Keep rain and wash water out of the joint between a drone's motor pod and its lid.

- Looking down, from the motor's axis with x outward, the rim's outer edge follows the union of three shapes: a circle of radius 36 mm; a nose, flat at x 37 and 42 mm wide, widening to 46 mm at x 10; a neck that narrows from (−18, ±29) to (−47, ±18.6).
- The rim's wall is 2.2 mm wide.
- Screw bosses hold the lid 1 mm above the rim.
- A 30 mm tube leaves through the neck, along −x, with its axis at the lid's level. The seal must close against its sides.
- Inside, a round controller of 32.5 mm radius hangs from the lid.
- The pod comes off downward for service, and the seal must stay with it.
- 12,000 a year.

The gap is set by metal bosses, so the seal needs no strength, only softness. I use closed-cell foam sheet of 1.5 mm, which the lid squeezes by a third to 1 mm. It is self-adhesive, so it stays on the pod's rim when the pod comes off.

One piece cut with a steel-rule die follows the whole rim. Strips laid by hand would leave a joint at each corner.

The band is 3 mm wide. That covers the 2.2 mm wall with some room for placing it, and leaves 0.5 mm to the controller.

At the neck the ring is open by 28 mm, 2 mm less than the tube's width, so that the tube presses each of its two ends back by 1 mm. With an opening of 30 mm the ends would only touch the tube's sides, and a ring laid 0.5 mm to one side would let water in through a gap of 0.5 mm. Laid as far off, this one is still pressed by 0.5 mm on its looser side.

The model, in CadQuery:

```python
"""Pod gasket. The arm tube presses its two ends back."""

import cadquery as cq

TUBE_D = 30
TUBE_SHORT = 43
POD_R = 36
POD_NOSE = 37
POD_NOSE_W = 42
CLAMP_R = 17.6
POD_RIM, POD_GASKET_W, POD_GASKET_T = -1, 3, 1.5  # the lid sits on the screws' bosses, and squeezes a foam gasket on the lower rim
POD_GASKET_NIP = 1  # how far the tube presses each end back


def pod_body(inset=0):
    rim = cq.Workplane("XY", origin=(0, 0, POD_RIM))
    nose = [(POD_NOSE, -POD_NOSE_W / 2), (POD_NOSE, POD_NOSE_W / 2), (10, POD_NOSE_W / 2 + 2), (10, -POD_NOSE_W / 2 - 2)]
    neck = [(-18, -29), (-18, 29), (-47, CLAMP_R + 1), (-47, -CLAMP_R - 1)]

    body = rim.circle(POD_R - inset).extrude(POD_GASKET_T)
    for points in (nose, neck):
        outline = cq.Workplane("XY", origin=(0, 0, POD_RIM)).polyline(points).close()
        if inset:
            outline = outline.offset2D(-inset)
        body = body.union(outline.extrude(POD_GASKET_T))
    return body


tube_gap = (
    cq.Workplane("XY", origin=(0, 0, POD_RIM))
    .center(-TUBE_SHORT, 0)
    .rect(20, TUBE_D - 2 * POD_GASKET_NIP)
    .extrude(POD_GASKET_T)
)

result = pod_body().cut(pod_body(POD_GASKET_W)).cut(tube_gap)
```
